Three lengths of a carriage rail, each a 300 x 300 x 8 mm box beam, are bolted end to end on site, and one of these parts closes each beam end, 180 a year in all. Long bars that seat the guide rails lie on the beam's top face and run right up to the joint, so nothing may rise above 150 mm over the beam's axis. The joint lies midway between supports 804 mm apart; a 500 kg carriage rolls over it and pushes along the beam with up to 8 kN, 185 mm above its axis, and sideways with up to 5.5 kN, and fitters must reach the bolts from outside and line up the two beams.

With the top barred, the plate can only grow sideways. It is 400 wide and 300 high, level with the beam above and below, with a 50 mm wing on each side for the bolts. S235 plate, 20 thick, is cut, drilled, welded on and painted.

Four 17.5 holes for M16 stand at ±175 and ±100. A bolt head there clears the beam's wall by 11, enough for the weld and a spanner. The holes of the two plates together give 1.5 each way for lining up.

The carriage bends the joint with 5 kN x 804 / 4 = 1.0 kN m. Over 200 of height and two bolts that is 2.5 kN each. The push adds 2 kN, and another 3.7 kN because it acts 185 above the axis. The sideways force bends the joint with 1.1 kN m over 350 of width, or 1.6 kN a bolt. In all, 9.8 kN is little for an M16. There is a fifth hole in the centre, and the corners are rounded to 15.

The part in OpenSCAD (millimetres):

```openscad
// Rail flange.

$fn = 96;

eps = 0.01;

clear_16 = 17.5;
rail_flange = [400, 300, 20];
rail_flange_radius = 15;
rail_flange_bolts = corners(350, 200);

// The four points of a rectangular hole pattern.
function corners(a, b) = [for (y = [-a / 2, a / 2], z = [-b / 2, b / 2]) [y, z]];

module pad(size, radius) {
    linear_extrude(size.z, center = true)
        offset(r = radius)
            square([size.x - 2 * radius, size.y - 2 * radius], center = true);
}

module holes(reach, d, points) {
    for (p = points)
        translate(p)
            cylinder(d = d, h = reach + 2 * eps, center = true);
}

rotate([90, 0, 90])
    difference() {
        pad(rail_flange, rail_flange_radius);
        holes(rail_flange.z, clear_16, [each rail_flange_bolts, [0, 0]]);
    }
```
